A size 30 guide rail, 2,760 mm long, and a gear rack lie side by side on a steel strip welded to a robot's beam. This part locates both sideways: the rail's flank bears on one side of it and the rack's back on the other, 17 mm apart and parallel. Heights count from the strip's finished face. The strip is 0.5 mm higher where the part sits, the rail's flank is flat up to 7.8, and the guide blocks pass over at 6. A block can push the rail sideways with about 3 kN, and the pinion pushes the rack with 0.7 kN. The strip's seats are ground on the beam after it has been welded on. Yearly need: 120.

Both locating faces belong on one piece, so that a single grinding set-up makes rail and rack parallel. I use a flat bar of S235, 4 thick and 17 wide once ground, as long as the rail. On its 0.5 mm land its top comes to 4.5 mm. That gives the rail a good shoulder within its flat flank and leaves 1.5 mm under the passing blocks.

Cap screws would need heads in that 1.5 mm, countersunk ones would take up most of the bar's thickness, and fillet welds would sit in the corners where rail and rack must seat. The bar is therefore plug-welded through twelve 9 mm holes at 240 mm pitch, and both flanks stay free for the wheel. If a single plug took a block's whole 3 kN, its 64 mm² would see 47 MPa. The bar is sawn and drilled first, and starts 18 wide, with 0.5 mm of stock on each flank; its flanks are ground on the beam, once the welding has done its pulling. The plugs are dressed flush with the bar's top, as a crown left standing could foul the blocks.

CAD program (FreeCAD, mm):

```python
"""Datum bar, as ground. Plug-welded through its holes.

x runs along the beam from its end, y from its front face, z up from its top; the strip's finished face lies at z = 5.5.
"""

import FreeCAD as App
import Part
from FreeCAD import Vector

GRINDING = 0.5  # stock on a long seat

GUIDE_30_RAIL_W = 28  # profile rail to ISO 12090
TRAVERSE_RAIL_X = 100
TRAVERSE_RAIL_L = 2760
TRAVERSE_RAIL_Y = (16, 144)
SEAT_T = 5.5
DATUM_W = 17
DATUM_T = 4
PLUG_WELD_D = 9
PLUG_WELD_PITCH = 240
DATUM_Y = TRAVERSE_RAIL_Y[1] + GUIDE_30_RAIL_W / 2

z = SEAT_T + GRINDING
bar = Part.makeBox(TRAVERSE_RAIL_L, DATUM_W, DATUM_T, Vector(TRAVERSE_RAIL_X, DATUM_Y, z))
holes = [
    Part.makeCylinder(PLUG_WELD_D / 2, DATUM_T, Vector(TRAVERSE_RAIL_X + x, DATUM_Y + DATUM_W / 2, z))
    for x in range(PLUG_WELD_PITCH // 4, TRAVERSE_RAIL_L, PLUG_WELD_PITCH)
]

result = bar.cut(holes)
Part.show(result)
```
